- Closes most of a long opening in the stainless deck of a desktop egg printer, leaving a slot along each side for the two uprights of a moving table.
- Datum: x from the opening's middle, y from the deck's front edge, z = 0 at the deck's top.
- Opening: x = -100 to 100, y = 24 to 415, corner radius 2. The deck is 1.5 thick.
- Uprights: they fill x = 96 to 98 at each side and run along y.
- Support: cross bars with their tops at z = -1.5, from y = 4 to 39 and 399 to 422. M3 threads at x = ±50, y = 32 and 407.
- The table's screw tips pass at z = 3; parts below reach up to z = -31.
- Load: a wiping hand, 20 N. Egg and sanitiser daily.
- Yearly need: 300.

This is a cover that gets wiped every day, so it should lie flush with the deck. Laser-cut 304 sheet of 1.5 mm, the deck's own thickness, does that on the cross bars without packing.

The width is 188 mm. That leaves a 6 mm slot at each side, with 2 mm of air on both faces of the 2 mm uprights. The length is 390.5 mm, a quarter of a millimetre short at each end.

Between the bars it spans 360 mm. A hand pressing with 20 N in the middle bends it by 20 x 360³ / (48 x 193,000 x 53) = 1.9 mm. It moves away from the table, and there is about 30 mm free below, so a stiffening fold isn't needed. Four countersunk M3 screws leave nothing for a cloth to catch on. Their countersinks are 6.3 mm wide, because an M3 head needs that to sink flush: in countersinks of 5.6 mm the heads could stand proud by (6.3 - 5.6) / 2 = 0.35 mm. At 6.3 mm they are 1.35 mm deep, which the 1.5 mm sheet still holds. The edges are brushed to take off the burr.

CAD program (OpenSCAD, mm):

```openscad
// Centre strip. Closes the deck's opening, but for a slot at each side.

$fn = 96;

SHEET = 1.5;
CORNER_GAP = 0.25;
SUNK_HOLE = 3.6;
SUNK_HEAD = 6.3;  // ISO 7046 M3; the head's cone runs out to 6.3, so it sinks flush
OPENING_HALF = 100;
OPENING_YS = [24, 415];
DECK_SLOT = 6;  // the risers' slots
STRIP_SCREW_XS = [-50, 50];
STRIP_SCREW_YS = [32, 407];
CORNER_R = 1;
EPS = 0.01;

module rounded_rectangle(size, r) {
    offset(r) square([size.x - 2 * r, size.y - 2 * r], center = true);
}

// A countersunk hole, down from the origin
module sunk_hole(d, depth, sink) {
    cone = (sink - d) / 2;
    translate([0, 0, -depth - EPS]) cylinder(d = d, h = depth + 2 * EPS);
    // 45 degrees, so the cone widens by as much as it rises
    translate([0, 0, -cone]) cylinder(r1 = d / 2, r2 = sink / 2 + EPS, h = cone + EPS);
}

difference() {
    translate([0, (OPENING_YS[0] + OPENING_YS[1]) / 2, -SHEET])
        linear_extrude(SHEET)
            rounded_rectangle([2 * (OPENING_HALF - DECK_SLOT), OPENING_YS[1] - OPENING_YS[0] - 2 * CORNER_GAP], CORNER_R);
    for (x = STRIP_SCREW_XS, y = STRIP_SCREW_YS)
        translate([x, y, 0]) sunk_hole(SUNK_HOLE, SHEET, SUNK_HEAD);
}
```
